- Job: hold the two side plates of a lifting clamp at their distance, and stop a swinging fork.
- Plates: structural steel, 8 mm thick, inner faces 26 mm apart. They must neither close up nor spread.
- Fork: its drafted edge lands on the middle of the piece with up to 17 kN, square to its axis, when a plate is raised from flat.
- Lock: two crank lobes also come to rest on it, lightly.
- Room: no more than 20 mm across between the plates. A lever sweeps 5.5 mm outside the front plate.
- The joint is permanent and is painted with the plates; it works outdoors.
- 6,000 a year, two per clamp.

The 17 kN sets the diameter. Taken at the middle and carried in the plates 14.5 mm to each side, it gives a moment of 8.5 kN × 14.5 mm = 123 N·m. A 15.9 mm round then sees 312 MPa, which S355 carries with little to spare.

The body is 32 mm long, so it enters a 3 mm deep seat in each plate. The shoulders set the 26 mm gap, and the seats take the thrust at 17,000/(2 × 3 × 15.9) = 178 MPa, so the rivets don't have to.

A 7.9 mm spigot at each end passes through the plate and is riveted into a 60 degree countersink, out to 12 mm. This holds the plates against spreading and ends flush, clear of the lever. S355 is soft enough to rivet. The piece is turned from bar, with spigots long enough to fill the countersinks.

The part in CadQuery (millimetres):

```python
"""Spacer. As riveted."""

from math import radians, tan
import cadquery as cq

PLAY = 0.1
GAP = 26
PLATE_T = 8
UPSET_D = 12
SPACER_D, SPACER_SEAT, SPIGOT_D, UPSET_ANGLE = 16, 3, 8, 60  # the seats take the fork's thrust, the rivets the plates' spread
OUTSIDE = GAP / 2 + PLATE_T
SPACER_L, UPSET_SLOPE = GAP + 2 * SPACER_SEAT, tan(radians(UPSET_ANGLE / 2))

body, spigot, head = (SPACER_D - PLAY) / 2, (SPIGOT_D - PLAY) / 2, UPSET_D / 2
spacer = (
    cq.Workplane("XZ")
    .polyline([
        (0, 0), (body, 0), (body, SPACER_L / 2), (spigot, SPACER_L / 2),
        (spigot, OUTSIDE - (head - spigot) / UPSET_SLOPE),
        (head, OUTSIDE), (0, OUTSIDE),
    ])
    .close()
    .revolve(360, (0, 0, 0), (0, 1, 0))
    .mirror("XY", union=True)
)

result = spacer
```
